A two-blade Mars rotor turns counter-clockwise, seen from above, at 3,300 rpm, with its tips at Mach 0.95. This part gives one blade its shape under a load-bearing skin.

- Blade tip at 640 mm from the rotor axis; the root fitting ends at 63.9 mm.
- The skin adds 0.25 mm all round. It is a sleeve pulled on from one end and cured in place.
- A flat spar, 6 mm thick, lies on the pitch axis. It is 16 mm wide at 63 mm and tapers to a round end of 3 mm radius centred at 155 mm.
- At mid-pitch the spar stands at 11.5°, and the blade at 480 mm must stand at 6.5°.
- Thrust 5 N a blade in air of 0.020 kg/m³, which takes a thrust-weighted chord of at least 48 mm.
- Skin and spar carry the blade's pull.
- Eight a year.

Since skin and spar take the loads, this piece only has to hold a shape and weigh little: rigid foam. Eight a year don't pay for a mould, so it is routed from board, from both sides.

In such thin air a thin cambered plate suits better than a thick section. The core is 6.1 mm thick at the root, to match the 6 mm spar, and thins to 2.1 mm at 480 mm and 0.8 at the tip. Camber grows to 4% of the chord. The chord peaks at 81 mm near 160 mm radius and is 56.5 at 480, which gives about 50 mm thrust-weighted.

The first four sections stay flat, over the spar. From there each of the next fifteen turns down by 0.5°, so the blade has lost the required 5° at 480 mm.

Both edges end in a 0.6 mm land, which foam can hold and a sleeve can pass. The spar's notch goes right through.

CAD program (CadQuery, mm):

```python
"""Lift core CCW."""

from math import asin, atan2, cos, hypot, radians, sin, tan
import cadquery as cq

GLUE = 0.1  # bond line
LIFT_R = 640
BLADE_ROWS = [(20, 20, 6.1, 0), (40, 24, 6.1, 0), (52, 27, 6.1, 0), (52, 29, 6.1, 0), (47.5, 31, 5.6, 6), (43.5, 32, 4.8, 17), (40.5, 33, 4.2, 28),
              (38.5, 33, 3.8, 36), (37, 33, 3.4, 40), (35.5, 32.5, 3.1, 40), (34, 32, 2.8, 40), (32.5, 31, 2.5, 40), (30.5, 30, 2.3, 40),
              (28, 28.5, 2.1, 40), (25, 27, 1.9, 40), (21.5, 24.5, 1.7, 38), (17, 21.5, 1.5, 32), (11, 16, 1.2, 20), (1, 7, 0.8, 0)]
ROOT_X, FLAT_ROWS, TWIST = 64, 3, -0.5  # where the aerofoil starts; it is flat over the spar, and from there twists so many degrees a section
EDGE_LAND, BLADE_SKIN = 0.6, 0.25  # two plies of 120 g/m2; the core's edges are blunt
TANG_X = 49
TANG_W = 16
TANG_T = 6
SPAR_TIP = (155, 0, 3)


def wrap(*circles, plane="XY"):
    """The outline of a belt laid counter-clockwise round circles (x, y, r): a negative r is hollow, 0 a sharp corner."""
    runs = []
    for (x0, y0, r0), (x1, y1, r1) in zip(circles, circles[1:] + circles[:1]):
        way = atan2(y1 - y0, x1 - x0) + asin((r0 - r1) / hypot(x1 - x0, y1 - y0))
        runs.append(((x0 + r0 * sin(way), y0 - r0 * cos(way)), (x1 + r1 * sin(way), y1 - r1 * cos(way))))
    sketch = cq.Workplane(plane).moveTo(*runs[0][0])
    for (start, end), following, circle in zip(runs, runs[1:] + runs[:1], circles[1:] + circles[:1]):
        sketch = sketch.lineTo(*end)
        if circle[2]:
            sketch = sketch.tangentArcPoint(following[0], relative=False)
    return sketch.close()


FULLNESS, ARCH = (0, 2, 0, 2, 0), (0, 1, 4 / 3, 1, 0)  # Bezier heights across the chord, for the thickness and for the camber


def aerofoil(radius, hand, skin=0):
    """A cambered plate, sharpened alike at both edges, that thickens toward the root. skin: how far it stands out round the core."""
    sections = []
    for i, (bulge, straight, thick, camber) in enumerate(BLADE_ROWS):
        chord, slope = bulge + straight + 2 * skin, hand * tan(radians(TWIST * max(0, i - FLAT_ROWS)))
        across = [bulge + skin - chord * k / 4 for k in range(5)]
        upper, lower = ([(y, y * slope + arch * camber * (bulge + straight) / 1000 + side * (skin + (EDGE_LAND + full * (thick - EDGE_LAND)) / 2))
                         for y, full, arch in zip(across, FULLNESS, ARCH)] for side in (1, -1))
        x = ROOT_X + (radius - BLADE_SKIN + skin - ROOT_X) * i / (len(BLADE_ROWS) - 1)
        section = cq.Workplane("YZ", origin=(x, 0, 0)).bezier(upper).lineTo(*lower[-1]).bezier(lower[::-1]).close()
        sections.append(section.val())
    return cq.Workplane(obj=cq.Solid.makeLoft(sections))


def spar_plan():
    half, end = TANG_W / 2, TANG_X + GLUE + 1
    return wrap((end, 1 - half, 1), (ROOT_X - 1, -half, 0), SPAR_TIP, (ROOT_X - 1, half, 0), (end, half - 1, 1))


radius = LIFT_R
hand = 1

result = aerofoil(radius, hand).cut(spar_plan().extrude(TANG_T, both=True))
```
